Fifty thousand motors a year each need one part to carry the encoder's glass disc on the shaft's end.

Heights start at the shaft's shoulder. A 6 mm stub rises from it to 7 mm and has an M3 thread in its end; the screw comes with a 9 mm washer. A graded shim, nominally 0.3 mm thick and 12 mm across, lies on the shoulder and sets the disc's height. The disc's underside must sit at 6.5 mm. The disc is 26 mm across and 0.7 mm thick, with an 11.4 mm bore. It is shifted by hand until its track runs true within 0.005 mm, then bonded.

A lamp holder reaches in to 7.6 mm from the axis below the disc. Top speed is 5,000 rpm, and hard starts put about 0.04 N m on this part. The screw must be able to clamp it at any angle.

The disc needs a true, flat seat, so the part is turned from C360 brass, which cuts cleanly. Bore and disc seat are finished in one chucking and so run true to each other.

The seat is 6.2 mm above the foot; with the 0.3 mm shim that puts the disc at 6.5 mm. The body is 14 mm across, which clears the lamp holder by 0.6 mm. An 11 mm register stands inside the disc's bore with 0.2 mm of room all round, so the disc can be centred on the turning shaft rather than by the fit. The bonding ring outside the bore is 1.3 mm wide.

The whole part is 7.3 mm long. Its top ends 0.6 mm above the stub, so the washer presses on the brass and not on the shaft. Friction under the screw carries the 0.04 N m, and no key fixes the angle.

The model, in build123d:

```python
"""Encoder hub. The screw in the shaft's end clamps it on its shim against the shoulder, at any angle.

z = 0 is the hub's foot, one shim (0.3 mm) above the shaft's shoulder. STUB_AT (the shoulder) and COVER_AT are
distances behind the motor's mounting face; DISC_Z and HUB_Z are heights above COVER_AT, 3 mm below the shoulder.
"""

from build123d import *

COVER_AT = 57
CHAMFER = 0.4
STUB_D = 6
STUB_AT = 60
DISC_Z = 9.5
SHIM_T = 0.3
HUB_Z = STUB_AT + SHIM_T - COVER_AT
HUB_D = 14
HUB_SEAT = DISC_Z - HUB_Z
REGISTER_D = 11
REGISTER_L = 1.1
HUB_L = HUB_SEAT + REGISTER_L


def half_section(points):
    """A turned outline of (radius, z) points; a third number rounds that corner."""
    with BuildSketch(Plane.XZ) as section:
        Polygon(*[p[:2] for p in points], align=None)
        for r, z, radius in (p for p in points if len(p) == 3):
            fillet(section.vertices().sort_by_distance((r, z, 0))[0], radius)
    return section.sketch


with BuildPart() as hub:
    revolve(half_section([(STUB_D / 2, 0), (HUB_D / 2 - CHAMFER, 0), (HUB_D / 2, CHAMFER), (HUB_D / 2, HUB_SEAT), (REGISTER_D / 2, HUB_SEAT),
                          (REGISTER_D / 2, HUB_L), (STUB_D / 2, HUB_L)]))

result = hub.part
```
